A window is needed over a red LED display on a rack unit's front, so that fingers stay off it and only lit digits show. It sits in a black moulded frame. Depths are from the frame's seat, positive inward.

- Recess in front of the seat: 28.5 mm square, 1.4 mm deep.
- Notches at the left and right, through the recess's sides and the seat: 5 mm wide, 30.6 mm over both.
- Behind each notch the frame's side wall ends 6.5 mm deep, with a free edge that faces inward.
- The display's face is 1.5 mm deep and 25 mm wide; the circuit board lies 9.5 mm deep.
- It goes in from the front by hand and must not fall out or be lifted off.
- Flame-retardant; 20,000 a year.

Polycarbonate suits both tasks, as it is clear and tough enough for snap hooks. A dark red tint passes the red digits and hides the unlit segments. The mould is polished.

The plate is 28.3 mm square, with 0.1 mm of play on each side, and 1.2 mm thick, so it stays 0.2 mm below the frame's face. Its upper and lower front edges are rounded by 0.7 mm.

Two legs, 4.8 mm wide and 1.1 mm thick, pass the notches and hook outward behind the side walls' edges. They catch at 6.7 mm, 0.2 mm past the edge, so they snap in surely. Going in, each bends by about 0.46 mm over 6.7 mm, a strain of 1.7%. Their noses end at 8.7 mm, short of the board.

The hooks' catching faces are square, so pulling at the lens doesn't release them. Blades in the mould, beside the legs, form the barbs.

CAD program (CadQuery, mm):

```python
"""Lens."""

from math import radians, tan
import cadquery as cq

PLAY = 0.2
DRAFT = 0.5
HOOK_NOSE = 2
WINDOW = 28.5
NOTCH = 5
BEZEL_ROOM = 30.6
LENS_T, LENS_W, LENS_CATCH = 1.2, BEZEL_ROOM - PLAY, 6.5  # LENS_W: over its legs
LENS_HOOK = (NOTCH - PLAY, 1.1, LENS_CATCH + PLAY, 0.5)
DOWN = (0, 0, -LENS_T)


def hook(width, t, reach, barb):
    """A leg that rises from z = 0, with its face on y = 0 and a barb toward +y."""
    lean, top = reach * tan(radians(DRAFT)), reach + HOOK_NOSE
    narrowing = top * tan(radians(DRAFT))
    leg = (
        cq.Workplane("YZ")
        .polyline([(-t, 0), (0, 0), (lean, reach), (lean + barb, reach), (lean + barb, reach + 0.3),
                   (lean - 0.2, top), (narrowing - t, top)])
        .close()
        .extrude(width / 2, both=True)
    )
    sides = (
        cq.Workplane("XZ")
        .polyline([(-width / 2, 0), (width / 2, 0),
                   (width / 2 - narrowing, top), (narrowing - width / 2, top)])
        .close()
        .extrude(t + barb + 1, both=True)
    )
    return leg.intersect(sides)


lens = (
    cq.Workplane("XY", origin=DOWN)
    .box(WINDOW - PLAY, WINDOW - PLAY, LENS_T, centered=(True, True, False))
    .edges("|X and <Z")
    .fillet(0.7)
    .union(
        cq.Workplane("XY", origin=DOWN)
        .box(LENS_W, NOTCH - PLAY, LENS_T, centered=(True, True, False))
    )
)
leg = hook(*LENS_HOOK).rotate((0, 0, 0), (0, 0, 1), -90).translate((LENS_W / 2, 0, 0))
lens = lens.union(leg).union(leg.rotate((0, 0, 0), (0, 0, 1), 180))

result = lens
```
